A robot joint's motor and the fixed ring of its strain-wave reducer need one carrier that plugs into the joint's 32 mm bore; heights count from the joint's output face. The bore ends at 29.5 mm, holds two bearings whose outer rings, with a spacer between them, end at 16.5 mm and must be clamped, and has countersunk M2 screws at 26.2 mm height, at 0°, 180° and 270°. The reducer's ring is 30 mm wide, lies from 20 to 24 mm and has six M2 screws on a 25.5 mm circle, while the 20.3 mm flexible cup inside it needs 0.5 mm free past its rim and a set screw at 18.5 mm, in the wave generator's hub inside that cup, must be reached from 90° before the cup goes in; the gearmotor, 14 mm wide and 61 mm long, has its face at 28 mm, a 6 mm pilot and two M1.6 screws 9.5 mm apart. Peak torque is 4.8 N m, and six are made a year.

Motor and reducer must share one axis, so I turn the plug, the 30 mm ring seat and the 6 mm motor pilot in one chucking. 6061-T6 is enough: 4.8 N m at a 16 mm radius puts only 100 N on each of the three side screws.

The plug is 31.97 mm wide. Its thin skirt reaches down to 16.5 mm to clamp the bearings' outer rings. If the 36 mm flange met the housing's end at 29.5 mm at the same moment, a skirt only 0.02 mm short would leave the rings loose. So the flange stands 0.05 mm off the housing when the skirt meets the ring. Each bearing may be 0.12 mm under its width, so the skirt is turned 0.3 mm long and then faced to measure: the depth from the housing's end to the upper ring, plus 0.05 mm. The side threads lie 0.05 mm above the housing's countersinks, so the screws' heads draw the can down onto the rings. A 21.6 mm relief, 0.5 mm deep, keeps the cup's rim off the metal.

The six ring threads are turned 15°. At 0° two would run into side screws, since all pass the same height.

A 2 mm web carries the motor. Above it the can steps from 36 to 18 and then 16 mm round a 14.1 mm bore, and ends at 73 mm, so the motor's last 16 mm stand out. A 2.6 mm hole at 90° lets a key reach the set screw until the cup goes in, whose wall then shuts it off.

The model, in CadQuery:

```python
"""Yaw can."""

import cadquery as cq

LEAD = 0.3  # lead-in on bores, spigots and shaft ends
PLUG_PLAY = 0.03  # comes off a can, cover or tool that plugs into a bore; all seats are masked for anodising
PITCH = {1.6: 0.35, 2: 0.4, 2.5: 0.45, 3: 0.5, 4: 0.7}  # ISO 261 coarse threads
CLEAR = {1.6: 1.8, 2: 2.2, 2.5: 2.7, 3: 3.2, 4: 4.3}  # ISO 273 fine clearance holes

# strain wave set 8
GEAR_OD, GEAR_W, GEAR_PCD, GEAR_SCREW = 30, 4, 25.5, 2
GEAR_CUP, GEAR_PD, GEAR_HUB_H = 15, 20.32, 3.1

MOTOR_D, MOTOR_PILOT, MOTOR_SCREW, MOTOR_APART = 14, 6, 1.6, 9.5
MOTOR_PLAY = 0.1
MOTOR_WEB = 2
BEARING_OD, BEARING_W = 32, 4
PILOT_RING = 1.5
SPLINE_TURN = 15

LONG = 29.5
STEPS = ((36, 32), (18, 54), (16, 73))
FLOOR, SPACER, FACE, HUB_WAY = 5, 7, 28, -1  # bearings 11 apart: 455 N on each at rated roll torque
SCREW, SCREW_Z, SPLINE_SCREW = 2, 26.2, 8

SECOND = PILOT_RING + BEARING_W + SPACER  # where the second bearing begins
TOP = SECOND + BEARING_W
SEAT = FLOOR + GEAR_CUP  # the circular spline's lower face
HUB_Z = SEAT + (GEAR_W + HUB_WAY * (GEAR_W + GEAR_HUB_H)) / 2  # the yaw's wave generator has its hub inside the cup, which makes room for the brake
CUP_ROOM = round(GEAR_PD + 1.3, 1)
CAVITY = 18  # in the can, between circular spline and motor
RIM_ROOM = 0.5  # the least room in a can past the flexspline's rim and the wave generator's face
FLANGE_GAP = 0.05  # between a can's flange and its housing; the skirt is turned 0.3 long and faced to measure for it, and the side screws draw the can down
CAN_SCREW_ANGLES, CAN_THREAD = (0, 180, 270), 4.6
KEY_HOLE = 2.6


def radial(angle, r, z, d, depth):
    """A drill in a round wall, from outside it to depth."""
    return (
        cq.Workplane("YZ", origin=(r - depth, 0, z))
        .circle(d / 2)
        .extrude(depth + 1)
        .rotate((0, 0, 0), (0, 0, 1), angle)
    )


def thread_drills(m, depth):
    """Threads at their major diameter; the tap drill of a blind one runs on by two pitches."""
    return (m, depth), (m - PITCH[m], depth + 2 * PITCH[m])


def section(*corners):
    """The half section of a turned piece, from corners (diameter, z) or (diameter, z, chamfer)."""
    points = []
    for k, (d, z, *cut) in enumerate(corners):
        here = cq.Vector(d / 2, z)
        if cut:
            for n in (corners[k - 1], corners[(k + 1) % len(corners)]):
                point = here + (cq.Vector(n[0] / 2, n[1]) - here).normalized() * cut[0]
                points.append((point.x, point.y))
        else:
            points.append((here.x, here.y))
    return cq.Workplane("XZ").polyline(points).close()


def make_yaw_can():
    """Holds the gearmotor and the circular spline; its skirt clamps the outer rings."""
    plug = BEARING_OD - PLUG_PLAY
    spline_top, web, end = SEAT + GEAR_W, FACE - MOTOR_WEB, STEPS[-1][1]
    flange = LONG + FLANGE_GAP
    steps, z = [], flange
    for d, to in STEPS:
        steps, z = steps + [(d, z), (d, to, 0.5)], to

    part = section(
        (GEAR_OD, TOP, 0.2), (plug, TOP, LEAD), (plug, flange),
        *steps,
        (MOTOR_D + MOTOR_PLAY, end, LEAD), (MOTOR_D + MOTOR_PLAY, FACE),
        (MOTOR_PILOT, FACE), (MOTOR_PILOT, web),
        (CAVITY, web), (CAVITY, spline_top), (GEAR_OD, spline_top),
    ).revolve(360, (0, 0, 0), (0, 1, 0))

    spline_face = cq.Workplane("XY", origin=(0, 0, spline_top))
    part = part.cut(spline_face.circle(CUP_ROOM / 2).extrude(RIM_ROOM))

    # the two face screws of the gearmotor, on x
    part = part.cut(
        cq.Workplane("XY", origin=(0, 0, web))
        .pushPoints([(-MOTOR_APART / 2, 0), (MOTOR_APART / 2, 0)])
        .circle(CLEAR[MOTOR_SCREW] / 2)
        .extrude(MOTOR_WEB)
    )

    for d, depth in thread_drills(GEAR_SCREW, SPLINE_SCREW - GEAR_W + 0.6):
        part = part.cut(
            spline_face.polarArray(GEAR_PCD / 2, SPLINE_TURN, 360, 6).circle(d / 2).extrude(depth)
        )

    for d, depth in thread_drills(SCREW, CAN_THREAD):
        for a in CAN_SCREW_ANGLES:
            part = part.cut(radial(a, plug / 2, SCREW_Z + FLANGE_GAP, d, depth))

    # to the wave generator's set screw
    return part.cut(radial(90, plug / 2, HUB_Z + 0.2, KEY_HOLE, (plug - CAVITY) / 2 + 1))


result = make_yaw_can()
```
